- Draws a rotary table down on its seat through a tapered roller bearing, and keeps that setting for years of use.
- Thread on the spindle: M30 x 1.5.
- Datum: underside of the steel plate that it pushes up against. The machine table is 12 mm below this face, and nothing may touch it.
- Sits in a 50 mm round recess, reached only from below.
- Preload about 500 N, set by feel. Locking must not change it.
- Oil and some coolant.
- 1,500 a year.

The hard part is locking a light preload without shifting it. A second nut would push on the first and take height, so this nut pinches its own thread.

It is turned from free-cutting steel, 46 mm across and 9 mm high, which leaves 3 mm below it for the 2.2 mm head of its locking screw. A 1 mm slit runs halfway through, 2.5 mm from the lower face. An M4 screw from below draws the thin leaf towards the thick part and jams the thread. The part that pushes on the plate stays where it was set.

The screw has a 4.5 mm clearance hole in the leaf and 5.5 mm of thread above the slit. Two 4 mm holes for a pin spanner are in the lower face of the unslit half, so tightening does not bend the leaf.

CAD program (build123d, mm):

```python
"""Table nut, the way up it sits. Z = 0 is its lower face; the plate's underside, the brief's datum, is at z = 9."""

from math import cos, radians, sin
from build123d import *

EDGE = 0.5
SPINDLE_D = 30
NUT_D = 46
NUT_H = 9
NUT_LEAF = 2.5
NUT_SLIT = 1
NUT_HOLE_R, NUT_PIN_D, NUT_PIN_DEPTH, NUT_PIN_ANGLES = 19, 4, 4, (-60, 60)
M4_CLEARANCE = 4.5


def polar(r, angle):
    return r * cos(radians(angle)), r * sin(radians(angle))


def facing(way, x, y, z):
    return Plane((x, y, z), z_dir=way)


UP = (0, 0, 1)
DOWN = (0, 0, -1)


def barrel(d, z0, z1, on=Plane.XY, mode=Mode.ADD):
    """A round step of the piece that is being built."""
    with Locations(on.offset((z0 + z1) / 2)):
        Cylinder(d / 2, z1 - z0, mode=mode)


def bore(d, z0, z1, on=Plane.XY):
    barrel(d, z0, z1, on, Mode.SUBTRACT)


def drilled(d, depth, on):
    """A blind hole that ends in the drill's point."""
    bore(d, -depth, 0, on)
    with Locations(on.offset(-depth)):
        Cone(0, d / 2, 0.3 * d, align=(Align.CENTER, Align.CENTER, Align.MAX), mode=Mode.SUBTRACT)


def rims(*places):
    """The round edges at these (diameter, height) places."""
    return [e for e in edges().filter_by(GeomType.CIRCLE)
            if any(abs(2 * e.radius - d) + abs(e.arc_center.Z - z) < 0.001 for d, z in places)]


with BuildPart() as nut:
    barrel(NUT_D, 0, NUT_H)
    bore(SPINDLE_D, 0, NUT_H)  # M30 x 1.5
    chamfer(rims((NUT_D, 0), (NUT_D, NUT_H)), EDGE)
    # A screw draws the slit shut and pinches the thread, without loading the bearing
    with Locations((0, 0, NUT_LEAF)):
        Box(NUT_D, 2 * NUT_D, NUT_SLIT, align=(Align.MAX, Align.CENTER, Align.MIN), mode=Mode.SUBTRACT)
    bore(M4_CLEARANCE, 0, NUT_LEAF, facing(UP, -NUT_HOLE_R, 0, 0))
    bore(4, NUT_LEAF, NUT_H, facing(UP, -NUT_HOLE_R, 0, 0))
    for angle in NUT_PIN_ANGLES:  # for a pin spanner
        drilled(NUT_PIN_D, NUT_PIN_DEPTH, facing(DOWN, *polar(NUT_HOLE_R, angle), 0))

result = nut.part
```
